An upright blade motor stands on a mower's cutting deck and needs a cover against grass and splashes. Datum: motor axis on the deck's top face; angles from straight ahead.
- Motor: 42.3 mm across, top at 63 mm, terminals up to 67 mm.
- The motor's own fan must get air in near the deck and out at the top.
- Two 2.4 mm wires come down from the terminals and leave to the rear.
- Three 3.5 mm screws on a radius of 34 mm, at 0°, 120° and 240°, pass down through the deck and also clamp what hangs beneath it.
- The deck rises into a recess above. From 9 mm over the deck upward, stay within a radius of 29.6 mm and below 75 mm. That recess keeps rain off the top.
- Vibration at 3,800 rpm; warm air, wet clippings below.
- Need: 20,000 a year.

The recess and the motor leave a ring only 8 mm wide, and both wall and airflow must share it. A 2 mm PP wall, moulded as a plain cup, leaves about 5 to 6 mm of air round the can. The cup is 72 mm high, with 3 mm over the terminals inside and 3 mm to the recess outside.

Air enters through two low tunnels at the foot, each 18 × 6 mm, together about 200 mm². It leaves through six 8 mm holes in the crown, 302 mm². Openings in the crown are safe because the recess shelters them. A third tunnel, 8 mm wide, points to the rear for the wires.

The tunnels end 8 mm above the deck, under the level where the recess begins. They lie midway between the screws, so the 2.4 mm flange stays whole round each one. Its radius is 39 mm, which spreads the clamping force on the deck.

The part in CadQuery (millimetres):

```python
"""Motor cap. The origin lies on the motor's axis, 38 mm below the deck's top face; X points straight ahead, Z up."""

import cadquery as cq

WALL = 3.0  # of the deck
THIN = 2.4  # of the cap's flange
CLEAR = {2.9: 3.2, 3.5: 3.9, 4.2: 4.6}
CEILING = 35
MOTOR_CAP_R, MOTOR_CAP_H, CAP_SCREW_R, CAP_SCREWS = 26, 70, 34, (0, 120, 240)
CAP_VENTS = (15, 8)  # radius of their circle, diameter
DECK_TOP = CEILING + WALL


def motor_cap_room(grow=0.0):
    """The room under the motor's cap, with a tunnel for its lead and two for its cooling air."""
    top = DECK_TOP + MOTOR_CAP_H + grow
    room = (
        cq.Workplane("XZ")
        .polyline([(0, DECK_TOP - 1), (MOTOR_CAP_R + 1.3 + grow, DECK_TOP - 1), (MOTOR_CAP_R + grow, top), (0, top)])
        .close()
        .revolve(360, (0, 0, 0), (0, 1, 0))
        .faces(">Z")
        .edges()
        .fillet(3 + grow)
    )
    x0 = -CAP_SCREW_R - 7 + (3.6 if grow else 0)
    for angle, half in zip(CAP_SCREWS, (4, 9, 9)):
        foot, head = half + grow, half - 0.5 + grow
        tunnel = (
            cq.Workplane("YZ", origin=(x0, 0, 0))
            .polyline([(foot, DECK_TOP - 1), (head, DECK_TOP + 6 + grow), (-head, DECK_TOP + 6 + grow), (-foot, DECK_TOP - 1)])
            .close()
            .extrude(-20 - x0)
            .edges("|X and >Z")
            .fillet(3 + grow)
        )
        room = room.union(tunnel.rotate((0, 0, 0), (0, 0, 1), angle))
    return room


deck = cq.Workplane("XY", origin=(0, 0, DECK_TOP))
flange = deck.circle(CAP_SCREW_R + 5).extrude(THIN)
screws = deck.polarArray(CAP_SCREW_R, 0, 360, len(CAP_SCREWS)).circle(CLEAR[3.5] / 2).extrude(3)
# The warm air leaves by the crown, which the recess above keeps dry
vents = (
    cq.Workplane("XY", origin=(0, 0, DECK_TOP + MOTOR_CAP_H - 1))
    .polarArray(CAP_VENTS[0], 0, 360, 6)
    .circle(CAP_VENTS[1] / 2)
    .extrude(4)
)

cap = (
    motor_cap_room(2)
    .union(flange)
    .cut(motor_cap_room())
    .cut(cq.Workplane("XY").box(120, 120, DECK_TOP, centered=(True, True, False)))
    .cut(screws)
    .cut(vents)
)

result = cap
```
